Needed: 4,000 a year of the piece that joins a gearmotor's shaft to a moulded plastic track sprocket in two halves, which it must hold in phase. Distances run outward from the hull's side wall. The motor's boss and screw heads stand out to 4 mm. The 6 mm shaft ends at 19 mm, and its last 12 mm has a flat, 5.5 mm across. The sprocket's hub begins at 21.5 mm with a square socket, 7.1 mm across flats with 1 mm corner radii, which runs through both halves to 31 mm. Each half is moulded with 1° of draft a side, so its part of the socket is 7.1 mm only at the outer end and widens toward the motor, to 7.3 in the inner half and 7.2 in the outer. Behind it is a 2 mm floor with a 6.2 mm hole, and an M4 screw with a washer draws the sprocket on from outside. The stalled motor gives 0.8 N m in both directions. The sprocket must come off for service without disturbing the motor.

The torque passes from a D shaft to soft plastic, so the piece needs a tight bore at one end and broad faces at the other. It is turned from 6061-T6, then the square is milled and a cross hole tapped.

The bore is 6 mm and 15.5 deep. An M4 set screw bears on the shaft's flat. The body is 15 mm in diameter, so a 5 mm set screw ends flush with it.

The square is 7 mm across flats, with its corners turned to 8.8 so that they miss the socket's radii. At stall the square first turns about 1° in the socket's play, so it bears on the edges of its faces, and the socket's draft keeps that near the outer end of each half. With a lever of about 2.3 mm, each face presses with about 87 N, or 43 N in each half if they share it evenly. The sprocket's ABS yields at about 40 MPa, so each edge will bed in until about 1.1 mm² carries it: a three-cornered dent about 1 mm wide, 2 mm long and 0.03 mm deep. The socket has room for that, so it holds, but the sprocket gains a little under 1° of play each way.

A 6 mm spigot runs through the hub's floor and ends level with it. The washer therefore stops on metal, and the M4 screw can be tightened without crushing the hub. The body starts 5 mm from the wall, 1 mm clear of the motor's boss.

The model, in CadQuery:

```python
"""Coupling. Bore 6 H7 for the D shaft; the square keeps both tooth rings in phase.
z = 0 is the end toward the motor, 5 mm from the hull's side wall, and z points outward.
Names in _Y count from the robot's middle, 62 mm inside the wall's outer face."""

import cadquery as cq

SPROCKET_WALL = 2
SHOULDER_Y = 83.5
FLOOR_Y = 93
SQUARE = 7
SQUARE_CORNERS = 8.8
SPIGOT_D = 6
COUPLING_D = 15
COUPLING_Y = 67
COUPLING_BORE_L = 15.5
SET_SCREW_Y = 73.5
SQUARE_END, COUPLING_L = FLOOR_Y - 0.3 - COUPLING_Y, FLOOR_Y + SPROCKET_WALL - COUPLING_Y
SHAFT_D = 6


COUPLING_PROFILE = [(COUPLING_D / 2 - 0.5, 0), (COUPLING_D / 2, 0.5), (COUPLING_D / 2, SHOULDER_Y - COUPLING_Y), (SQUARE_CORNERS / 2, SHOULDER_Y - COUPLING_Y),
                    (SQUARE_CORNERS / 2, SQUARE_END - 0.8), (SQUARE_CORNERS / 2 - 0.8, SQUARE_END), (SPIGOT_D / 2, SQUARE_END), (SPIGOT_D / 2, COUPLING_L - 0.2), (SPIGOT_D / 2 - 0.2, COUPLING_L)]


def section(profile, bore=0):
    """The outline to revolve: radii and heights of the outside, closed along the bore."""
    return cq.Workplane("XZ").polyline([(bore / 2, profile[0][1]), *profile, (bore / 2, profile[-1][1])]).close()


coupling = section(COUPLING_PROFILE, 4).revolve(360, (0, 0, 0), (0, 1, 0))
shaft_bore = section([(SHAFT_D / 2, 0), (SHAFT_D / 2, COUPLING_BORE_L), (2, COUPLING_BORE_L + 0.6)]).revolve(360, (0, 0, 0), (0, 1, 0))
flats = (
    cq.Workplane("XY")
    .workplane(offset=SHOULDER_Y - COUPLING_Y)
    .circle(2 * SQUARE)
    .rect(SQUARE, SQUARE)
    .extrude(COUPLING_L)
)
set_screw = cq.Workplane("YZ", origin=(0, 0, SET_SCREW_Y - COUPLING_Y)).circle(4 / 2).extrude(COUPLING_D)

result = coupling.cut(shaft_bore).cut(flats).cut(set_screw)
```
